- One of three upright posts that carry a mower's floating outer shell. 60,000 a year.
- Datum: z = 0 is the chassis floor that the post slides on, 6 mm each way.
- A plastic slider guides it: a channel 16.9 mm wide and 3.8 high at the bottom, then a slot 10.7 wide up to z 7.
- A rubber boot of 9.8 mm bore grips it from z 13.8 to 20.3.
- The shell rests at z 25 and may rise 10 mm. Its hub, bored 8.4 mm, reaches z 39.
- A spring above ends under an M6 washer at z 49. The lock nut on it needs up to 4 N m, and the foot can't be reached then.
- A 6 × 3 magnet at the foot works a sensor below.
- Worst loads: 230 N sideways at the hub, if this post meets its stop before the others, or 181 N upward.
- Rain and grass juice.

Steps on one axis, a wide foot and 60,000 a year suit cold heading from wire, with the thread rolled. Stainless 304 resists the wet and barely disturbs the magnet's field.

The shank is 10 mm up to z 25, where its shoulder carries the shell. Above it an 8 mm stem guides the hub, and an M6 stud runs from z 49 to 60.

With 230 N at mid-hub, z 32, the shank bends over the slider's top at z 7: 32 × 230 × 25 / (π × 10³) = 59 MPa, well below yield.

The foot is 3.5 mm high and trimmed to a 16 mm square. The slider's channel holds its flats, so the lock nut can be run on or off without a tool below. The same foot keeps the shaft from being pulled out.

The magnet's seat is 3.3 mm deep. The magnet sits 0.3 mm up in it, and only steel rubs on the floor.

CAD program (CadQuery, mm):

```python
"""Mount shaft. The slider's slot holds the square foot against turning while the lock nut is run on, to 4 N m, or taken off."""

import cadquery as cq

MAGNET_D = 6
MAGNET_H = 3
GLUE = 0.1
MAGNET_RECESS = 0.3
FOOT_W, FOOT_D, FOOT_H, SHANK_D, SHANK_H, STEM_D, STEM_H, STUD_H = 16, 21, 3.5, 10, 25, 8, 49, 60  # the foot is square: across flats, across corners


def turned(*profile):
    """A half section (r, z) turned about z."""
    return cq.Workplane("XZ").polyline(profile).close().revolve(360, (0, 0, 0), (0, 1, 0))


def mount_shaft_profile(stud_r=3, neck_r=2.675):
    """The M6 thread is rolled up from the size of its neck."""
    seat, depth = (MAGNET_D + GLUE) / 2, MAGNET_H + MAGNET_RECESS  # the foot slides on the chassis, and its magnet stays clear
    return [(0, depth), (seat, depth), (seat, 0), (FOOT_W / 2 - 0.4, 0), (FOOT_D / 2, 0.6), (FOOT_D / 2, FOOT_H - 0.4),
            (FOOT_D / 2 - 0.4, FOOT_H), (SHANK_D / 2, FOOT_H), (SHANK_D / 2, SHANK_H), (STEM_D / 2, SHANK_H), (STEM_D / 2, STEM_H - 0.3), (STEM_D / 2 - 0.3, STEM_H),
            (neck_r, STEM_H), (neck_r, STEM_H + 1.3), (stud_r, STEM_H + 1.6), (stud_r, STUD_H - 0.5), (stud_r - 0.5, STUD_H), (0, STUD_H)]


shaft = turned(*mount_shaft_profile()).intersect(
    cq.Workplane("XY").rect(FOOT_W, FOOT_W).extrude(STUD_H)
)

result = shaft
```
